Under the tank of a field drone, a suction hose and its cock run close to the ground at each end. Design the guard that keeps stones and stubble off them.

Heights are from the ground, lengths from the middle of the drone. The hose is 32 mm across, on the centre line, with its axis at 62 mm. It runs outward from the sump to a cock whose body ends at 582 mm and reaches down to 44 mm; its handle, when turned, reaches 41 mm. The cock's body is 48 mm wide; the handle stands on one side of it, 24 to 40 mm from the centre line and between 543 and 585 mm. Two welded aluminium cross members, 30 mm square, pass below at 165 and 412 mm, with their top faces at 35 mm and undersides at 5 mm. Stay above those undersides. The guard sees knocks, mud and spilt chemicals, but no steady load. It must not hold liquid. 48 a year.

Only 6 mm of height lies between the cross members and the turned handle, so the guard has to be thin there and get its stiffness from below. I make it a channel with its flanges down, in 2 mm 5052-H32, laser-cut and bent. The web lies flat on both cross members, where it is welded, and its top at 37 mm leaves 4 mm under the handle, 7 mm under the cock's body and 9 mm under the hose.

The channel is 58 mm wide, against 32 mm for the hose. Its flanges reach down to 16 mm above the ground, 11 mm higher than the members' undersides. The flanges are cut away where they pass each member. The guard runs from 150 to 590 mm, so it covers the whole cock body. The handle stands out 11 mm past the channel's edge, so the flange on that side is left unbent from 535 mm to the end, beyond a relief cut 3 mm wide; as a flat lip it reaches 46 mm from the centre line, against 40 mm for the handle.

The 163 mm that overhang the outer member would be too weak if only the web were welded, because the notch cuts the flanges off just where the overhang is held. Only the web is left there, 48 x 2 mm, with a section modulus of 32 mm³. At the 90 MPa or so that 5052 keeps beside a weld, 18 N on the end would bend it for good, up toward the cock. The cut ends of both flanges are therefore welded to the outer member's outer face, over their full height and across the 1 mm gap. That gives about 450 mm³, and 250 N on the end. At the relief cut only one flange is left, but that is 58 mm from the end, and the same 250 N stresses it there to less than 80 MPa, away from any weld. With the open side down, nothing collects in it. It is powder-coated with the frame.

CAD program (FreeCAD, mm):

```python
"""Hose guard. Lies across two cross members, with its flanges notched for them."""

import FreeCAD as App
import Part
from FreeCAD import Vector

SIDES = (1, -1)
SKID_D = 40
SKID_Z = SKID_D / 2
CROSS = 30
CROSS_X = (165, 412)
DECK_Z = SKID_Z + CROSS / 2
HOSE_GUARD_T, HOSE_GUARD, HOSE_GUARD_X = 2, (56, 20), (CROSS_X[0] - CROSS / 2, 590)  # a channel under each suction hose and cock
HANDLE_LIP, LIP_RELIEF = (535, 46), 3  # under the cock's handle, on -y, the flange stays flat: where that begins, and how far out it reaches


def rounded_bar(x0, x1, half_width, bottom, top, radius):
    """Bar along x, with its two long top edges rounded."""
    bar = Part.makeBox(x1 - x0, 2 * half_width, top - bottom, Vector(x0, -half_width, bottom))
    edges = [e for e in bar.Edges
             if abs(e.CenterOfMass.z - top) < 1e-6 and abs(abs(e.CenterOfMass.y) - half_width) < 1e-6
             and e.BoundBox.XLength > 1]
    return bar.makeFillet(radius, edges)


start, end = HOSE_GUARD_X
y, low = HOSE_GUARD[0] / 2, DECK_Z + HOSE_GUARD_T / 2 - HOSE_GUARD[1]
outer = rounded_bar(start, end, y + HOSE_GUARD_T / 2, low, DECK_Z + HOSE_GUARD_T, 2 * HOSE_GUARD_T)
inner = rounded_bar(start - 1, end + 1, y - HOSE_GUARD_T / 2, low - 1, DECK_Z, HOSE_GUARD_T)
guard = outer.cut(inner)

height = 3 * HOSE_GUARD[1]
for x in CROSS_X:
    for s in SIDES:
        # the flanges' ends beyond the outer member are welded to its face
        notch = Part.makeBox(CROSS + 2, 20, height,
                             Vector(x - (CROSS + 2) / 2, s * (y + 6) - 10, DECK_Z - height / 2))
        guard = guard.cut(notch)

(flat, reach), root = HANDLE_LIP, HOSE_GUARD[0] / 2 - 4
relief = Part.makeBox(end - flat + LIP_RELIEF + 1, 20, height,
                      Vector(flat - LIP_RELIEF, -root - 20, DECK_Z - height / 2))
lip = Part.makeBox(end - flat, reach - root, HOSE_GUARD_T, Vector(flat, -reach, DECK_Z))
guard = guard.cut(relief).fuse(lip).removeSplitter()

result = guard
Part.show(result)
```
